- The whole lifter and its pane hang from this piece: 647 kg, or 6.35 kN, and 1.5 times that at proof.
- Datum: front face and top of the mast's top beam, a steel box tube 50 mm high with a 5 mm wall and corners rounded to 7.5 mm.
- A bought swivel lifting point screws in from above. It has an M16 thread 20 mm long and a hexagonal seat 30 mm across flats. Its axis is 30 mm in front of the beam, on the centreline. Its link pulls 41 mm above the seat.
- Two 6 mm gussets, 42 mm long, support the piece from below. Their inner faces are 29 mm apart.
- A turning arm passes 91 mm in front of the beam.
- The pull can lean about 11 degrees from the mast's line, back toward the beam.
- Used outdoors, 60 a year.

This is a short cantilever with a thread in it, so a sawn length of flat bar does the job: S355, 50 × 20 mm, 55 mm long.

The 20 mm thickness gives the M16 thread its full length, 1.25 diameters. It also keeps the bending low. A pull that leans 11 degrees has 6,233 N upward, 30 mm from the beam, and 1,212 N toward the beam, 51 mm above the bar's middle: (6,233 N × 30 mm + 1,212 N × 51 mm) / 3,333 mm³ = 75 MPa at the beam, before the gussets help. At proof it is 112 MPa, and S355 of this thickness yields at 345 MPa. The 50 mm width carries the hexagonal seat with at least 7 mm to spare on each side and covers both gussets.

The bar ends 25 mm beyond the screw's axis, 36 mm short of the turning arm. Its top is level with the beam's, and it is welded to the beam's front. The groove that the beam's rounded corner leaves behind the bar's top 7.5 mm is welded full, so that the whole 20 mm carries. The thread is tapped after welding, so that heat and spatter cannot spoil it, and masked when the weldment is powder-coated.

The part in CadQuery (millimetres):

```python
"""Jib, about its middle: y is up, and z runs back to the beam.
The beam's top is y = 10 and its front face z = 27.5.
MAST_X and LIFT_X place that face and the screw's axis along the lifter."""

import cadquery as cq

MAST_X = 183
JIB = (50, 20)
JIB_LONG = 55
LIFT_X = 153

result = (
    cq.Workplane("XY")
    .box(*JIB, JIB_LONG)
    .faces(">Y")
    .workplane(origin=(0, JIB[1] / 2, LIFT_X - MAST_X + JIB_LONG / 2))
    .hole(16)
)
```
